Two of these uprights stiffen each outward-opening steel door of an unmanned outdoor substation, whose 2 mm skin is weakened by two openings of 650 x 930 mm. Measured from the door's middle, the panels that fill these openings reach 337 mm to each side behind the skin and the frame's jambs stand at 375 mm; the sill's top is 5 mm and the head 2165 mm above the floor, and a striker on the lock-side jamb meets the upright's back 40 mm behind the skin. The hinge-side upright also takes an M6 bolt for a flexible earth bond, on its back and 450 mm above the floor; 240 uprights are needed a year.

The upright has to keep a thin, cut-out skin straight without adding much weight, in a gap only 38 mm wide. Rectangular steel tube, 30 x 40 x 2.5 mm, suits that: it is sawn to length and welded to the skin.

- The 40 mm side stands square to the skin and brings the upright's back to the striker. A flat bar 30 mm wide with the same 314 mm² section would be 10.5 mm thick and have about a twentieth of the stiffness.
- At 30 mm wide it fits between panel and jamb, with 1 mm to the panel and 7 to the jamb.
- The length of 2150 mm leaves 5 mm over the sill and 5 under the head.
- One M6 thread is tapped in the back wall, 440 mm from the lower end. It lies on the tube's middle line, so one part serves both sides of the door.

CAD program (FreeCAD, mm):

```python
"""Door stile, about its own middle line: z = 0 is its lower end, 10 mm above the floor, and its back faces +Y."""

import FreeCAD as App
import Part
from FreeCAD import Vector

CLEAR_H = 2165
LEAF_Z = (10, CLEAR_H - 5)
LEAF_T = 40
LEAF_WALL = 2.5
DOOR_STILE_W = 30
LEAF_BOND_Z = 450


def rounded_bar(width, depth, length, radius):
    """Rectangular bar along Z from 0, with rounded long edges."""
    bar = Part.makeBox(width, depth, length, Vector(-width / 2, -depth / 2, 0))
    long_edges = [e for e in bar.Edges if e.BoundBox.ZLength > length / 2]
    return bar.makeFillet(radius, long_edges)


def box_tube(width, depth, length, wall):
    """Rectangular tube along Z from 0."""
    outer = rounded_bar(width, depth, length, 1.5 * wall)
    inner = rounded_bar(width - 2 * wall, depth - 2 * wall, length, 0.5 * wall)
    return outer.cut(inner)


def leaf_tube(width, length):
    return box_tube(width, LEAF_T, length, LEAF_WALL)


width = DOOR_STILE_W

piece = leaf_tube(width, LEAF_Z[1] - LEAF_Z[0])
bond_hole = Part.makeCylinder(
    6 / 2, LEAF_WALL, Vector(0, LEAF_T / 2, LEAF_BOND_Z - LEAF_Z[0]), Vector(0, -1, 0)
)  # M6 for the earth bond

result = piece.cut(bond_hole)
Part.show(result)
```
